A small slip ring sits in the end of a turning hollow shaft. Its stub must stand still while the shaft turns up to a full turn each way, or its wires would wind up. This part holds the stub.

- Stub: 5 mm diameter on the shaft's axis, with a flat 2.0 mm from the axis that faces the post. Measured from a circuit board, the flat runs from 9.3 to 13.3 mm.
- Post: a 5 mm hexagon with an M3 thread, 25 mm from the axis; its end is 10 mm from the board.
- The shaft runs slightly out of true, and the slip ring's tiny bearings must not be loaded by that.
- Load: only the ring's friction.
- Closed, dry housing; 120 a year.

The post's end and the stub's flat lie at the same height, so a flat strip is enough, with no bend. It is laser-cut from 1 mm DC01 and zinc plated, and takes up 10 to 11 mm from the board, within the length of the flat.

One end has a 3.4 mm hole for an M3 screw into the post. The other has a 5.3 mm hole with a flat 2.15 mm from its centre. That leaves 0.15 mm all round the stub: the flat stops it from turning, but it can float as the shaft runs out.

The strip is 9 mm wide with round ends, so at least 1.8 mm of steel remains round the hole.

The model, in build123d:

```python
"""Slip ring stay."""

from dataclasses import dataclass
from functools import cache
from build123d import *

RING_W = 8
BOARD_T = 1.6
CLEAR = {2.5: 2.9, 3: 3.4, 4: 4.5, 5: 5.5, 6: 6.6, 8: 9, 10: 11, 12: 13}


@dataclass(frozen=True)
class Size:
    """One size of joint, of which this part uses only the circle of the brake's screws. The joint's own heights count from the face that the driven link is screwed to, and the drive lies below it."""
    name: int
    rim: float  # the bright outer clamp
    case: float
    clamp: float
    ring: float  # bore of the crossed-roller bearing
    bolts: tuple  # (thread, circle, count, length), here and in the next three
    link: tuple
    spline_bolts: tuple
    cup_bolts: tuple
    tie: float  # length of the two screws that keep the joint closed outside its housing
    pilot: float
    dowel: float
    spline: tuple  # diameter, width, diameter of its pilot, height of that if it is a boss
    cup: tuple  # diameter, length, diameter of its boss
    neck: float  # the rotor shaft where it passes cup and seal
    sensor: float
    flange: float
    motor: tuple  # diameter, length, air gap's diameter, rotor's bore, hole for its leads
    front: tuple  # number, bore, outside and width of the rotor's bearing, here and in the next
    rear: tuple
    spring_bore: float
    brake: tuple  # body, length, circle of its screws

    z_spline = property(lambda j: -j.clamp - RING_W - 2)
    z_spline_back = property(lambda j: j.z_spline - j.spline[3] - j.spline[1])
    z_wave_back = property(lambda j: j.z_spline - j.spline[1] - 0.5)
    z_sensor = property(lambda j: j.z_spline - j.cup[1])
    z_cup_seat = property(lambda j: j.z_sensor - CUP_PILOT)
    z_motor = property(lambda j: j.z_sensor - j.sensor)
    z_seat = property(lambda j: j.z_motor - j.flange)
    z_tie = property(lambda j: j.z_seat + TIE_CLEAR + j.tie)
    z_stator = property(lambda j: j.z_motor - 1 - j.motor[1])
    z_wall = property(lambda j: j.z_stator - 1.5)
    z_back = property(lambda j: j.z_wall - j.rear[3] - 1.5)
    z_brake = property(lambda j: j.z_back - j.brake[1])
    z_board = property(lambda j: j.z_brake - 5)
    z_plugs = property(lambda j: j.z_board - BOARD_T)
    z_motor_ring = property(lambda j: j.z_board + ENCODER_GAP)
    z_output_ring = property(lambda j: j.z_plugs - ENCODER_GAP)
    z_end = property(lambda j: j.z_output_ring - ENCODER_HUB_L)
    barrel = property(lambda j: round(j.motor[0]) + 6)
    spigot = property(lambda j: j.barrel + 4)
    board = property(lambda j: j.brake[2] + 8)
    half_step = property(lambda j: 180 / j.bolts[2])


SIZE_17 = Size(17, rim=83, case=78, clamp=7, ring=50, bolts=(3, 72, 6, 50), link=(3, 40, 6, 20), spline_bolts=(3, 54, 8, 10), cup_bolts=(2.5, 24, 8, 8), tie=40, pilot=20, dowel=4,
               spline=(60, 6.5, 48, 2.5), cup=(44, 20, 29), neck=16, sensor=5, flange=4, motor=(54, 18, 30.5, 22, 3.4), front=(6802, 15, 24, 5), rear=(6803, 17, 26, 5), spring_bore=14.3, brake=(42, 12, 50))
CUP_PILOT = 1
ENCODER_GAP = 1.3
ENCODER_HUB_L = 7
TIE_CLEAR = 0.8
SLIP_STUB_D = 5
SLIP_STUB_FLAT = 0.5
STAY_T = 1
DOWN = (Align.CENTER, Align.CENTER, Align.MAX)


def drill(spots, d, depth, on=Plane.XY):
    """Holes down from a plane."""
    with Locations(on), Locations(*spots):
        Cylinder(d / 2, depth, align=DOWN, mode=Mode.SUBTRACT)


def level(z, down=False):
    return Plane((0, 0, z), x_dir=(1, 0, 0), z_dir=(0, 0, -1 if down else 1))


@cache
def make_slip_ring_stay():
    """Holds the slip ring's stub by its flat, and lets it float.
    The shaft's axis is Z, and the post lies toward +Y. z = 0 is the face 11 mm from the board; the face at z = STAY_T lies on the post."""
    reach, play = SIZE_17.brake[2] / 2, 0.15
    with BuildPart() as p:
        with BuildSketch():
            with Locations((0, reach / 2)):
                SlotCenterToCenter(reach, 9, rotation=90)
            Circle(SLIP_STUB_D / 2 + play, mode=Mode.SUBTRACT)
            with Locations((0, SLIP_STUB_D / 2 - SLIP_STUB_FLAT + play)):
                Rectangle(SLIP_STUB_D, 2, align=(Align.CENTER, Align.MIN))
        extrude(amount=STAY_T)
        drill([(0, reach)], CLEAR[3], STAY_T, level(STAY_T))
    return p.part


result = make_slip_ring_stay()
```
